- Holds a depth camera out sideways from an upright post on a picking robot, so that it looks past the post at the tree.
- The post is 20 x 20 mm slotted profile. The arm's end butts against it, and corner brackets with 20 mm legs join the two above and below.
- The camera is 140 mm long, weighs 0.14 kg and lies level above the arm and parallel to it. It has a 1/4-20 thread, 8 mm deep, in the middle of its underside.
- A round spacer, 18 mm across and 5.4 mm high, goes between arm and camera.
- The camera must not touch the post or the brackets' screws, which reach 17 mm from the post.
- Ten a year, indoors.

At 0.14 kg strength is no question. What matters is where the camera sits and that the brackets have something to grip. A length of the post's own 20 x 20 profile in 6063-T6 answers the second point: its slots take the brackets' nuts above and below with no holes.

One hole, 6.6 mm across, goes right through at 88 mm from the post. Half the camera is 70 mm, so its near end stays 18 mm off the post and just past the bracket screws. The arm is sawn at 110 mm, which leaves 22 mm beyond the hole and supports the whole spacer.

A 1/4-20 screw of 31.75 mm comes up from below. It crosses 20 mm of arm and 5.4 mm of spacer, and enters the camera by 6.35 mm, short of the thread's bottom. Its 9.5 mm head bears on the lips of the slot.

The part in OpenSCAD (millimetres):

```openscad
// Camera arm.

$fn = 96;

TAP_DRILL_M5 = 4.2;
CLEARANCE_M6 = 6.6;

// T-slot 6
mouth = 6.2;
lip = 1.6;
width = 11;
straight = 3.8;
depth = 6;
floor_width = 6.2;

POST = 20;  // slotted section of camera post
CAMERA_ARM_L = 110;
CAMERA_OUT = 88;
eps = 0.01;

// A T-slot in a face on y = 0, with the metal above it.
module t_slot() {
    half = [
        [mouth / 2, -eps],
        [mouth / 2, lip],
        [width / 2, lip],
        [width / 2, straight],
        [floor_width / 2, depth]
    ];
    polygon(concat(half, [for (i = [len(half) - 1 : -1 : 0]) [-half[i][0], half[i][1]]]));
}

// Stock profile: 20 x 20 with slot 6 and an M5 core.
module slotted_section(size) {
    r = size / 15;
    difference() {
        offset(r = r) square(size - 2 * r, center = true);
        for (a = [0 : 90 : 270])
            rotate(a) translate([size / 2, 0]) rotate(90) t_slot();
        circle(d = TAP_DRILL_M5);
    }
}

module camera_arm_holes() {
    // for the 1/4-20 tripod screw
    translate([CAMERA_OUT, 0, -POST / 2 - eps])
        cylinder(d = CLEARANCE_M6, h = POST + 2 * eps);
}

difference() {
    rotate([90, 0, 90])
        linear_extrude(height = CAMERA_ARM_L) slotted_section(POST);
    camera_arm_holes();
}
```
